Swarf and coolant must be kept out of the front of a three-jaw chuck by a cover lying flush in a recess 134 mm across and 10 deep, held by three M6 cap screws on a 120 mm circle midway between the jaws. Measured from the chuck's axis and front face, the jaws are 39.96 mm wide and come in to radius 54.3 at the front, their 16 mm clamping nuts come in to 51.8, and a step on each jaw slides 10.2 behind the face, while a plunger comes forward to 10.5. The centre must open for a 14 mm hex key and close with a plug, M24 x 1 with a head 33.7 across and 3 thick; no working force reaches the cover, which turns at 4,000 rpm, and 1,500 a year are wanted.

With no working load, C45 is enough. It is turned from a sawn disc, quenched and tempered beforehand against dents from chips, then notched and blackened.

The cover fills the recess depth at 10 mm. That leaves 0.2 mm over the sliding jaw steps, which is the seal, and 0.5 mm to the plunger. Its 133.7 mm diameter drops into the recess with 0.3 mm play.

Three notches 41 mm wide start at radius 50.5, 1.3 mm inside the nuts' innermost position. Their corners have a 3.5 mm radius for the milling cutter and end at radius 54, just short of the jaws' corners at 54.3. The notches run out through the rim, so each is milled in from the side.

The M6 heads sink 6.2 mm, below the surface. In the middle, a 34 mm counterbore 3 deep takes the plug's head flush and leaves 7 mm for its thread.

CAD program (build123d, mm):

```python
"""Cover."""

from build123d import *

JAWS = 3
BETWEEN = 180 / JAWS  # from a jaw to midway between two
EDGE = 0.5  # small chamfers
COVER_D, COVER_H, COVER_PLAY = 134, 10, 0.3
NOTCH_W, NOTCH_R, NOTCH_CORNER = 41, 50.5, 3.5  # room for master jaws and T-nuts
COVER_CIRCLE = 120
COVER_HOLE, COVER_CBORE, COVER_SINK = 6.6, 11, 6.2
PLUG_D = 34
PLUG_HEAD = 3
PLUG_THREAD = 24
DOWN = (Align.CENTER, Align.CENTER, Align.MAX)


def circles(part, d, *heights):
    """The round edges of diameter d at these heights."""
    return [e for e in part.edges().filter_by(GeomType.CIRCLE)
            if abs(2 * e.radius - d) < 0.001 and any(abs(e.arc_center.Z - z) < 0.001 for z in heights)]


with BuildPart() as cover:
    Cylinder((COVER_D - COVER_PLAY) / 2, COVER_H, align=DOWN)
    chamfer(circles(cover, COVER_D - COVER_PLAY, 0, -COVER_H), EDGE)
    CounterBoreHole(PLUG_THREAD / 2, PLUG_D / 2, PLUG_HEAD)
    with BuildSketch():
        with PolarLocations(NOTCH_R + NOTCH_W / 2, JAWS):
            RectangleRounded(NOTCH_W, NOTCH_W, NOTCH_CORNER)
    extrude(amount=-COVER_H, mode=Mode.SUBTRACT)
    with PolarLocations(COVER_CIRCLE / 2, JAWS, BETWEEN):
        CounterBoreHole(COVER_HOLE / 2, COVER_CBORE / 2, COVER_SINK)

result = cover.part
```
